- Shuts the hollow foot of a robot arm from below, against dust and splashes (IP54), and carries the stick-on mount to which the arm's wires are tied inside.
- Datum: the foot's underside, z = 0, which is bolted flat onto a steel plate. Nothing may project below it.
- Recess in the foot: Ø149.6, 5 deep. The cavity above it is Ø130.
- Six M3 threads in the recess floor on Ø139, the first at 10°.
- A foam ring, 2 mm thick when free, seals against the recess floor and works at 1.4 mm.
- Load: the pull of a wire bundle about 5 mm thick.
- 50 a year.

The recess gives 5 mm, of which the squeezed foam takes 1.4. A 3 mm disc leaves 0.6 mm between cover and mounting plate, so the foot still sits on its own face.

The disc is Ø149, with 0.3 mm of play all round. Six countersunk M3 holes on Ø139 keep the heads flush. A head is just under 2 mm deep, so about 1 mm of full-size hole remains beneath it.

Screws every 73 mm have only soft foam to squeeze, and a 3 mm plate stays flat enough between them. Its plain inner face takes the adhesive wire mount.

There is nothing to bend or turn, so I laser-cut it from 6061 sheet, countersink the holes and anodise it.

The part in CadQuery (millimetres):

```python
"""Foot cover. z = 0 is its outer, countersunk face, which lies 0.6 above the foot's underside; z points up into the foot."""

import cadquery as cq

FOOT_BOLTS, FOOT_BOLT_ANGLE = 6, 10
FOOT_COVER_R = 74.5
FOOT_COVER_T = 3
FOOT_COVER_BOLT_R = 69.5
CLEARANCE = {2.5: 2.9, 3: 3.4, 4: 4.5, 5: 5.5, 6: 6.6, 8: 9, 10: 11, 12: 13.5}
SUNK_HEAD = 2.24  # ISO 10642, times the thread

cover = (
    cq.Workplane("XY")
    .circle(FOOT_COVER_R)
    .extrude(FOOT_COVER_T)
    # seen from below, angles run the other way
    .faces("<Z")
    .workplane(origin=(0, 0, 0))
    .polarArray(FOOT_COVER_BOLT_R, -FOOT_BOLT_ANGLE, 360, FOOT_BOLTS)
    .cskHole(CLEARANCE[3], SUNK_HEAD * 3, 90)
)

result = cover
```
